Design the holder for a drone's 2.4 GHz receiver aerial. The aerial is a T: a rod 2 mm thick and 58 mm long lying across the craft, with a boss 6 mm long and 3.6 mm square at its middle, where the lead leaves upward.

Take the line through the two tail screw holes as y = 0, aft positive, and the mid plate's underside as z = 0, up positive. The 3.2 mm holes are at x ±12.2, with tapped posts above the plate. The rod's axis belongs at y 12.5, z 1.1. That keeps it a fifth of a wave from the carbon plate's main edge at y -12; two ears round the holes reach to y 4.

The rod must not slip or turn, and users must be able to replace it without tools. Nothing that conducts may lie along it. The ground is 11.5 mm below the plate. Expect grass, knocks and -20 to 50 °C; 1,000 a year.

The aerial needs a holder that doesn't conduct and that gives when it catches in grass, so I mould it in TPU. It hangs under the plate's two holes and reaches aft with three prongs, which leaves most of the rod in free air. The rod's tips stand 12 mm beyond the outer prongs.

The seat is 1.9 mm in diameter for the 2 mm rod, so it grips lightly. Above it the mouth narrows to 1.3 mm and then flares, and the rod snaps in from above by hand. The middle prong has a pocket for the square boss with 0.1 mm of play, which stops slipping and turning.

The body is 3 mm thick. Its screw holes are 4.6 mm, with a 1.1 mm web above a 7 mm counterbore. That suits step screws with a 4.5 × 1 mm shoulder: they clamp on the carbon, and their heads only keep the TPU from falling off. All openings face up or down, and the soft lips can be stripped off the core that forms the seat, so the mould needs no slide.

CAD program (build123d, mm):

```python
"""Antenna fork. Hangs under the tail screws. The receiver's T antenna snaps in past the prongs' lips, and its boss in the cradle keeps it from slipping or turning.
z = 0 is the face under the mid plate. The line through the two screw holes lies at y = 72 here, so every y is 72 more than in the brief."""

import math
from build123d import *

DRAFT = math.tan(math.radians(1.5))
RAIL_X = 12.2
TAIL_POST = (RAIL_X, 72)
STEP_D = 4.5
STEP_L = 1
STEP_HEAD_D = 6.5
GUARD_HOLE, GUARD_WEB, HEAD_ROOM = STEP_D + 0.1, STEP_L + 0.1, STEP_HEAD_D + 0.5
DIPOLE_BOSS = 3.6
DIPOLE_BOSS_L = 6
FORK_T, FORK_SEAT_Y, FORK_SEAT_Z, FORK_SEAT_D, FORK_MOUTH = 3, 84.5, 1.1, 1.9, 1.3
FORK_PLAN = [(8, 67.5, 2), (10.5, 57.5, 1.5), (17, 57.5, 2), (17, 89, 1.5), (12.5, 89, 1.5), (12.5, 78, 2)]
FORK_CRADLE, CRADLE_PLAY = [(5.5, 78, 2), (5.5, 89, 1.5)], 0.1  # a third prong in the middle has a pocket for the antenna's boss
FORK_SIDE = [(56, -1, 0), (64, -FORK_T, 6), (84, -FORK_T, 3), (88.5, 0, 0), (87.7, 3.5, 2), (80, 3.5, 3), (76.5, 0, 0), (56, 0, 0)]
FORK_LEAD_IN = [(FORK_MOUTH / 2, FORK_SEAT_Z, 0), (FORK_MOUTH / 2, 2.5, 0), (1.8, 5, 0)]


def both(half):
    """A symmetric outline from the corners of its left half."""
    return half + [(-x, y, r) for x, y, r in reversed(half)]


def pairs(*points):
    return [(side * x, y) for x, y in points for side in (1, -1)]


def from_below(points, z):
    return [Location((x, y, z), (180, 0, 0)) for x, y in points]


def outline(corners, grow=0, z=0):
    """A face from corners (x, y, radius), grown all round and lifted to z."""
    if sum(a[0] * b[1] - b[0] * a[1] for a, b in zip(corners, corners[1:] + corners[:1])) < 0:
        corners = corners[::-1]
    points, runs = [Vector(x, y, z) for x, y, _ in corners], []
    for i, p in enumerate(points):
        a, b = (p - points[i - 1]).normalized(), (points[(i + 1) % len(points)] - p).normalized()
        turn, out = math.atan2(a.cross(b).Z, a.dot(b)), Vector(a.Y + b.Y, -a.X - b.X).normalized()
        p += out * (grow / math.cos(turn / 2))
        r = corners[i][2] and max(corners[i][2] + math.copysign(1, turn) * grow, 0.2)
        run, bulge = r * abs(math.tan(turn / 2)), math.copysign(r / math.cos(turn / 2) - r, turn)
        runs.append((p - a * run, p - out * bulge, p + b * run) if r else (p,))
    edges = []
    for this, following in zip(runs, runs[1:] + runs[:1]):
        if len(this) == 3:
            edges.append(Edge.make_three_point_arc(*this))
        edges.append(Edge.make_line(this[-1], following[0]))
    return Face(Wire(edges))


def drafted(corners, z0, z1, grow=0, way=-1):
    """Two faces to loft between: full size at z0, and leaning in (way -1) or out (way 1) toward z1."""
    return [outline(corners, grow, z0), outline(corners, grow + way * DRAFT * abs(z1 - z0), z1)]


def box(w, l, r, x=0, y=0):
    return [(x - w / 2, y - l / 2, r), (x + w / 2, y - l / 2, r), (x + w / 2, y + l / 2, r), (x - w / 2, y + l / 2, r)]


plan = both(FORK_PLAN + FORK_CRADLE)
with BuildPart() as fork:
    loft([outline(plan, -0.1, -FORK_T), outline(plan), outline(plan, -0.2, 6)], ruled=True)
    extrude(Plane.YZ * outline(FORK_SIDE), 20, both=True, mode=Mode.INTERSECT)
    with Locations(Plane((0, FORK_SEAT_Y, FORK_SEAT_Z), z_dir=(1, 0, 0))):
        Cylinder(FORK_SEAT_D / 2, 40, mode=Mode.SUBTRACT)
    extrude(Plane.YZ.shift_origin((0, FORK_SEAT_Y, 0)) * outline(both(FORK_LEAD_IN)), 20, both=True, mode=Mode.SUBTRACT)
    loft(drafted(box(DIPOLE_BOSS_L, DIPOLE_BOSS, 0, y=FORK_SEAT_Y), FORK_SEAT_Z - DIPOLE_BOSS / 2, 6, CRADLE_PLAY, 1), mode=Mode.SUBTRACT)
    with Locations(*from_below(pairs(TAIL_POST), -FORK_T)):
        CounterBoreHole(GUARD_HOLE / 2, HEAD_ROOM / 2, FORK_T - GUARD_WEB)

result = fork.part
```
